- Keeps a toothed-belt pulley on the output shaft of a gear motor.
- Datum: the gear's flange. The 16 mm shaft ends at 36 mm and has an M5 thread in its end.
- The pulley's outer face lies at 41 mm, so the shaft ends 5 mm inside it. Its bore is 16 mm, and its keyway is 5 mm wide, with its floor 10.3 mm from the axis. The face round the bore is 42 mm across.
- The pulley must be held against the shaft's shoulder. Belt wander pushes it off with up to 120 N.
- The M5 cap screw is 16 mm long, with an 8.5 mm head.
- Dry indoor use; 60 needed a year.

A standard M5 washer would drop into the 16 mm bore, so this one is made to span it. It is a plain ring turned from C45 bar and blackened.

The outside is 22 mm. The keyway's corners reach 10.6 mm from the axis, so an 11 mm radius just covers it and the key cannot creep out. The pulley's face is 42 mm across, so the ring stays well inside it.

The bore is 5.5 mm, the normal clearance for M5, which keeps the ring near the centre.

It is 3 mm thick. The screw then spans 3 mm of washer and the 5 mm recess, which leaves 8 mm of its 16 in the shaft's thread. Because the shaft ends short of the pulley's face, the washer bears on the pulley and never on the shaft.

CAD program (build123d, mm):

```python
"""End washer. z = 0 is its face on the pulley, 41 mm from the gear's flange, and z points away from the gear."""

from functools import cache
from build123d import *

END_WASHER = (5.5, 22, 3)


def outline(points, radius=0, plane=Plane.XY):
    """A closed sketch through points, with its corners rounded."""
    with BuildSketch(plane) as sketch:
        Polygon(*points, align=None)
        if radius:
            fillet(sketch.vertices(), radius)
    return sketch.sketch


def turned(*profile):
    """Revolves a half section of (radius, z) about z."""
    revolve(outline(profile, plane=Plane.XZ), Axis.Z)


def make_sleeve(bore, d, length):
    with BuildPart() as part:
        turned((bore / 2, 0), (d / 2, 0), (d / 2, length), (bore / 2, length))
    return part.part


@cache
def make_end_washer():
    return make_sleeve(*END_WASHER)


result = make_end_washer()
```
